- During assembly one wheel is off, and a toy's axle can slide left until its gear fouls a motor support. This part stops it.
- Datum: the cradle's middle, x to the right.
- Axle: 2 mm, plain steel here, turning at up to 950 rpm.
- Left side plate: inner face at x = −34, with a 2.2 mm hole for the axle.
- Gear: its teeth begin at x = 18.5. The support's face is at x = 14, so the axle may slide less than 4.5 mm.
- Leads hang nearby: stay within 4 mm of the axle's centre.
- Load: a push by hand along the axle; none in running.
- It is placed by eye, to about 1 mm.
- 20,000 a year, indoors.

Only a light push along the shaft has to be held, so a press fit is enough and no set screw is needed. I mould it in acetal, which can rub on the plate without grease.

The bore is 1.95 mm on a 2 mm axle and 4.5 mm long, with a 0.3 mm lead-in at each mouth so that it starts straight from either end.

It is 5 mm across, which leaves a shoulder 1.1 mm wide to bear around the plate's 2.2 mm hole and stays well inside the 4 mm radius left by the leads. The outside tapers by 1° to release from the mould.

Set 3 mm from the plate, it limits the slide to 4 mm even when placed 1 mm too far away. That still leaves 0.5 mm between gear and support.

The part in OpenSCAD (millimetres):

```openscad
// Collar. Its narrow end lies on z = 0 and faces the left plate, at x = -31 from
// the cradle's middle; z points right along the axle.

$fn = 96;

draft = 1;
axle_d = 2;
press_bore_d = axle_d - 0.05;  // gear and collar
lead_in = 0.3;
collar_d = 5;
collar_l = 4.5;
eps = 0.01;

// The through bore for a 2 mm shaft, with a lead-in at each mouth.
module press_bore(length) {
    r = press_bore_d / 2;
    mouth = r + lead_in + eps;  // the lead-in's slope runs on past the face
    rotate_extrude()
        polygon([
            [0, -eps],
            [mouth, -eps],
            [r, lead_in],
            [r, length - lead_in],
            [mouth, length + eps],
            [0, length + eps]
        ]);
}

difference() {
    cylinder(h = collar_l, r1 = collar_d / 2 - collar_l * tan(draft), r2 = collar_d / 2);
    press_bore(collar_l);
}
```
